The head holds the ten tuning pegs of a gut-strung guitar and is glued to the neck's end. Measure from the middle of its lower edge, on the outer surface of the 1 mm veneer that will cover its front. The neck enters as a V, 28 mm wide at that edge and 32 mm long before its corners are rounded to 3.5 mm. Pegs stand 27, 53, 79, 105 and 131 mm up, and 18.8, 17.4, 17.6, 18 and 18.5 mm to each side. Their shanks are 6 mm thick at the datum surface, grow 1:30 toward the back, and are pushed in 0.45 mm past first touch. Each string pulls 34 N toward the neck, 2.2 mm in front of the surface. Edging 10.8 mm high, level with the veneer's face, is glued along both sides. A thin hanging cord passes through near the tip. Twelve a year, used indoors.

The head must grip ten tapered pegs and pass their pull to the neck. I choose ebonised rosewood, routed from one board, with the peg holes reamed to the taper.

Edging of 10.8 mm less 1 mm of veneer leaves 9.8 mm of wood. At the first pair of pegs the strings act 8.1 mm above mid-thickness: 340 N x 8.1 mm = 2.75 N·m. The wood left beside the holes has a modulus of about 570 mm³ and an area of about 350 mm², so bending gives 4.8 MPa and the direct push of 340 N adds 1.0 MPa. The front of the wood sees 5.8 MPa in compression, which is low for rosewood.

The holes grow from 6.0 mm at the front to 6.35 mm at the back. They are cut for a peg pushed 0.45 mm further than first touch, so the taper wedges. The outline is 48 mm wide at the foot, 49 mm at the tip and 151 mm long. That leaves 2.1 mm of wood outside the first holes, the thinnest place; the glued edging backs it. The V-notch takes the neck, and a 3 mm hole at 147 mm takes the cord.

The part in CadQuery (millimetres):

```python
"""Head."""

import cadquery as cq

INLAY = 1
NECK_HALF = 26.5
V_HALF, V_L, V_R = 14, 32, 3.5  # V-joint of head and neck
HEAD_L = 151
HEAD_HALF = 24
TIP_HALF = 24.5
LEAF = 1.2
LEAVES = 9
HANGER_Y = 147
HANGER_D = 3
PEG_Y, PEG_PITCH = 27, 26
PEG_X = [18.8, 17.4, 17.6, 18, 18.5]  # the first stands outboard, so that the second string runs clear of it
PEG_D, PEG_TAPER, PEG_PUSH = 6, 1 / 30, 0.45  # the taper of a 1:30 violin peg reamer
HEAD_T = LEAF * LEAVES


def v_joint():
    """The neck's end, seen square to the head: shoulders and a V."""
    wide = NECK_HALF + V_R
    return (
        cq.Workplane("XY", origin=(0, 0, -HEAD_T))
        .polyline([(-wide, -V_L), (wide, -V_L), (wide, 0), (V_HALF, 0), (0, V_L), (-V_HALF, 0), (-wide, 0)])
        .close()
        .extrude(HEAD_T)
        .edges("|Z and (not <X) and (not >X)")
        .fillet(V_R)
    )


PEGS = [(hand * x, PEG_Y + k * PEG_PITCH) for hand in (-1, 1) for k, x in enumerate(PEG_X)]


def peg_r(z):
    return (PEG_D - z * PEG_TAPER) / 2


def socket_r(z):
    """The player pushes the peg PEG_PUSH past first touch, which wedges it; wear and scatter only shift it along its axis."""
    return peg_r(z + PEG_PUSH)


socket = cq.Solid.makeCone(socket_r(-HEAD_T), socket_r(0), HEAD_T, pnt=cq.Vector(0, 0, -HEAD_T))
sockets = cq.Workplane("XY").pushPoints(PEGS).eachpoint(lambda loc: socket.moved(loc))

head = (
    cq.Workplane("XY", origin=(0, 0, -INLAY))
    .polyline([(-HEAD_HALF, 0), (HEAD_HALF, 0), (TIP_HALF, HEAD_L), (-TIP_HALF, HEAD_L)])
    .close()
    .moveTo(0, HANGER_Y)
    .circle(HANGER_D / 2)
    .extrude(INLAY - HEAD_T)
    .cut(v_joint())
    .cut(sockets)
)

result = head
```
